Design the inner half of the front wheel on a small tracked robot; the outer half exists. Measure along the axle from the washer face that the axle's shoulder seats on, outward positive.

The axle is a fixed steel shoulder, 4 mm across and 14.8 long. The outer half's hub and tread start at 7.1 mm. Its web, from 12.8 to 13.9, has eight 3.6 mm holes on an 8.4 mm radius, and the two halves must turn together.

The rubbery track runs on a 30 mm diameter and covers -4.6 to 15.6. Inside it, at 5.5, is a row of guide lugs 2.6 mm wide and 2.1 high, which must not climb out in a skid turn.

The washer, 7 mm across, sits on an 8.6 mm frame boss that ends at -0.2. The frame's side is at -8.

The wheel takes up to 25 N. Indoors; 20,000 a year.

The lugs need a groove, and leaving it as the gap between two halves keeps both mouldings free of slides. This half's tread ends at 3.9 mm. A 7 mm hub spaces the outer half off by 3.2 mm, so each lug has 0.3 mm on either side. The tread's edge is chamfered 0.5 mm there, so a lug pushed sideways is led back in.

Four hollow pegs on the 8.4 mm radius reach through every second hole of the outer half and key the two together. They taper from 3.6 mm for release, and have chamfered tips.

The drum is open toward the frame, so the frame's boss can reach inside it and the axle overhangs less. The hub's back stops 0.2 mm from the washer. Rim and web are 1.2 and 1.1 mm of ABS, which is stiff enough for a small wheel and takes a toy's colour and gloss. The bore is 4.2 mm at its narrowest.

CAD program (FreeCAD, mm):

```python
"""Idler: the inner half of the front wheel. z points outward along the axle from the drum's open edge; the washer face that the brief measures from is at z = 4.5."""

import math
import FreeCAD as App
import Part
from FreeCAD import Vector

DRAFT, FINE_DRAFT = 1, 0.6  # on walls; on treads, journals and deep pins
LEAD_IN = 0.5
WHEEL_D = 30
WHEEL_W = 20
HALF_W, RIM, WEB, HUB_D, WHEEL_BORE = 8.4, 1.2, 1.1, 7, 4.2
GROOVE = WHEEL_W - 2 * HALF_W
WEB_FACE = 6.8
WEB_HOLES = 8
WEB_HOLE_R = 8.4
PEG_D = 3.6
PEG_CORE = 1.6
INNER_HOLE_D = 4.6
PEG_END = HALF_W + GROOVE + WEB_FACE
IDLER_HUB_BACK = 4.7


def lean(height, draft=DRAFT):
    return abs(height) * math.tan(math.radians(draft))


def boss(d, start, end, at=((0, 0),), draft=DRAFT):
    """Round bosses or holes along z: d across at start, and narrowing toward end."""
    radii = [d / 2, d / 2 - lean(end - start, draft)][:: 1 if end > start else -1]
    points = [Vector(x, y, min(start, end)) for x, y in at]
    if draft:
        return [Part.makeCone(*radii, abs(end - start), p) for p in points]
    return [Part.makeCylinder(d / 2, abs(end - start), p) for p in points]


def drum():
    """Tread and web of a wheel half; the tread is widest at its outer edge, and chamfered where the lugs pass."""
    r, web_back = WHEEL_D / 2, HALF_W - WEB
    tread = boss(WHEEL_D, HALF_W - LEAD_IN, 0, draft=FINE_DRAFT)[0]
    half = tread.fuse(boss(WHEEL_D, HALF_W - LEAD_IN, HALF_W, draft=45)).removeSplitter()
    half = half.cut(boss(2 * (r - RIM), 0, web_back))
    return half.makeFillet(0.5, [e for e in half.Edges if abs(e.CenterOfMass.z - web_back) < 0.01])


def web_holes(every=1, first=0):
    return [(WEB_HOLE_R * math.cos(a), WEB_HOLE_R * math.sin(a)) for a in (2 * math.pi * (k + 1) / WEB_HOLES for k in range(first, WEB_HOLES, every))]


def inner_half():
    """Drum, spacing hub and the four pegs that key the outer half."""
    hub = boss(HUB_D, HALF_W, HALF_W + GROOVE)
    pegs = boss(PEG_D, HALF_W, PEG_END, web_holes(2), FINE_DRAFT)
    half = drum().fuse(hub + pegs).removeSplitter()
    half = half.makeChamfer(0.3, [e for e in half.Edges if e.CenterOfMass.z > PEG_END - 0.01])
    cores = boss(PEG_CORE, HALF_W - WEB, PEG_END - 2, web_holes(2), FINE_DRAFT)
    holes = boss(INNER_HOLE_D, HALF_W - WEB, HALF_W, web_holes(2, 1), 0)
    return half.cut(cores + holes)


idler = inner_half().fuse(boss(HUB_D, HALF_W - WEB, IDLER_HUB_BACK)).removeSplitter()
idler = idler.cut(boss(WHEEL_BORE + 2 * lean(HALF_W + GROOVE - IDLER_HUB_BACK, FINE_DRAFT), IDLER_HUB_BACK, HALF_W + GROOVE, draft=FINE_DRAFT))

result = idler
Part.show(result)
```
